A cleaning robot's rear caster has to ride up and down over sills, and this plunger carries it in a sealed ball guide of 12 mm bore and 30 mm length. Below, it takes the caster's M8 stem, which enters 10.5 mm through a washer 30 mm across; above, an M5 screw enters 8.8 mm through a washer 15 mm across, and these washers, meeting the guide's end faces, must stop the travel 12.5 mm above and 2.5 mm below the rest position. Backing into a sill puts 60 N sideways on the wheel's axle, 46 mm under the guide, close to a wet floor; 2,000 a year.

The length follows from the stops: 30 mm of guide plus 12.5 and 2.5 mm of travel make 45 mm.

Balls run directly on the surface, so it must be hard and ground. Ready-made 12 mm linear shafting has both, and its core stays soft enough to tap. Only facing, chamfering and tapping are left to do. The 0.5 mm chamfers lead it into the balls.

The M8 thread is 15 mm deep and the M5 thread 11 mm. Their drillings leave almost 9 mm of solid steel between them. At the guide's mouth the M8 thread leaves a tube of 12 by 8 mm. With the plunger at its lowest, the lever is 48.5 mm: 60 × 48.5 / 136 mm³ = 21 MPa.

The shafting is bought hard-chromed, with the chrome already within the guide's fit; zinc plating on top of the ground size would spoil it. Plain shafting, only oiled, won't do here: mop water washes the oil off, and each sill would push up to 12.5 mm of rusty surface into seal and balls. Facing, chamfering and tapping cut through the chrome, but only at the ends. The bare ends are greased only once stem and screw are tight, since grease in the threads would help them work loose.

CAD program (FreeCAD, mm):

```python
"""Caster plunger, cut from hardened 12 mm linear shafting that is bought hard-chromed."""

import FreeCAD as App
import Part
from FreeCAD import Vector

DECK_Z = 110
CASTER_TOP = 52
CASTER_RANGE = (-2.5, 12.5)  # it takes a 10 mm step, and the foot of a 1:12 ramp
BUSHING = (12, 21, 30)
BUSHING_SPACER = 14


def turned(profile):
    """Revolves a profile of (diameter, z) about z."""
    points = [Vector(d / 2, 0, z) for d, z in profile]
    face = Part.Face(Part.makePolygon(points + points[:1]))
    return face.revolve(Vector(0, 0, 0), Vector(0, 0, 1), 360)


END_TAP = (5, 11, 14)  # thread, its depth, drilled depth


def tap_tool(d, depth, drilled):
    """A blind tapped hole, downward from z = 0."""
    core = {3: 2.5, 4: 3.3, 5: 4.2, 8: 6.8}[d]
    return turned([(0, 0), (d, 0), (d, -depth), (core, -depth), (core, -drilled), (0, -drilled - 0.3 * core)])


STEM_TAP = (8, 15, 19)
SEAT_WASHER = (8.4, 30, 1.5)
BUSHING_TOP, PLUNGER_LOW = DECK_Z - BUSHING_SPACER, CASTER_TOP + SEAT_WASHER[2]
PLUNGER_D, PLUNGER_LENGTH = BUSHING[0], BUSHING_TOP - CASTER_RANGE[0] - PLUNGER_LOW

plunger = Part.makeCylinder(PLUNGER_D / 2, PLUNGER_LENGTH)
plunger = plunger.makeChamfer(0.5, [e for e in plunger.Edges if isinstance(e.Curve, Part.Circle)])

end_tap = tap_tool(*END_TAP)
end_tap.translate(Vector(0, 0, PLUNGER_LENGTH))
plunger = plunger.cut(end_tap)

stem_tap = tap_tool(*STEM_TAP)
stem_tap.rotate(Vector(0, 0, 0), Vector(1, 0, 0), 180)
plunger = plunger.cut(stem_tap)

result = plunger
Part.show(result)
```
